- Holds a round tool down in its seat in a plate. Two strips work on each tool, on opposite sides.
- Datum: the tool's axis at the plate's top face; this strip lies toward +y, z up.
- Tool: a collar 42 mm across, whose top stands at z 0.2; above it a head 35 mm across.
- Plate: 12 thick, with M6 threads at x ±32, y 32. In some places a sensor's stud fills the lowest 4.5 mm of one thread.
- Load: a cup pressed against the tool from below lifts it with up to 415 N, shared by the two strips.
- The tool must come out upward once the strips are off, with ordinary hand tools.
- Room: x ±48, y to 49. Within 22 mm of the axis, stay below z 12, where fittings begin.
- Wet with foundation and washing water.
- 240 a year.

Each strip must hold 415 / 2 = 208 N. A flat bar across the collar does this, and a laser cuts it complete, holes included. It is 3 mm stainless 304, which needs no coating, and tumbled to take off the sharp edges.

- **Inner edge at y 18:** it clears the tool's head by 0.5 mm and covers 3 mm of the collar.
- **Width 23, with 9 mm behind the screws:** the collar stands 0.2 mm proud, so the strip bears on it first. Its rear edge is the heel, and the screws press the front down.
- **Length 80, holes 64 apart:** the lift alone bends it with 208 × 64 / 4 = 3330 N mm. Over 23 × 3² / 6 = 34.5 mm³ that is 96 N/mm², under half of the steel's yield strength.
- **Holes 6.6 mm** for M6 screws, 10 mm long: they go at most 10 - 3 = 7 mm into the plate, and a sensor's stud begins at 12 - 4.5 = 7.5 mm. Longer ones would meet it before they clamp.
- **Corners rounded 8 mm.**

The strip is symmetrical end to end, so the same piece, turned half round, fits the tool's other side.

The part in CadQuery (millimetres):

```python
"""Clamp strip. Holds a tool's collar down in its seat; the tool is toward -y.

The origin is midway between the screw holes, on the underside: y 32, z 0.2 from the brief's datum.
"""

import cadquery as cq

CLEARANCE = {3: 3.4, 4: 4.5, 5: 5.5, 6: 6.6, 8: 9, 10: 11, 12: 13.5}

STRIP_T = 3
STRIP_SCREWS = (-64 / 2, 64 / 2)

result = (
    cq.Workplane("XY")
    .center(0, (-14 + 9) / 2)
    .rect(80, 9 + 14)
    .extrude(STRIP_T)
    .edges("|Z")
    .fillet(8)
    .faces(">Z")
    .workplane(origin=(0, 0, 0))
    .pushPoints([(x, 0) for x in STRIP_SCREWS])
    .hole(CLEARANCE[6])
)
```
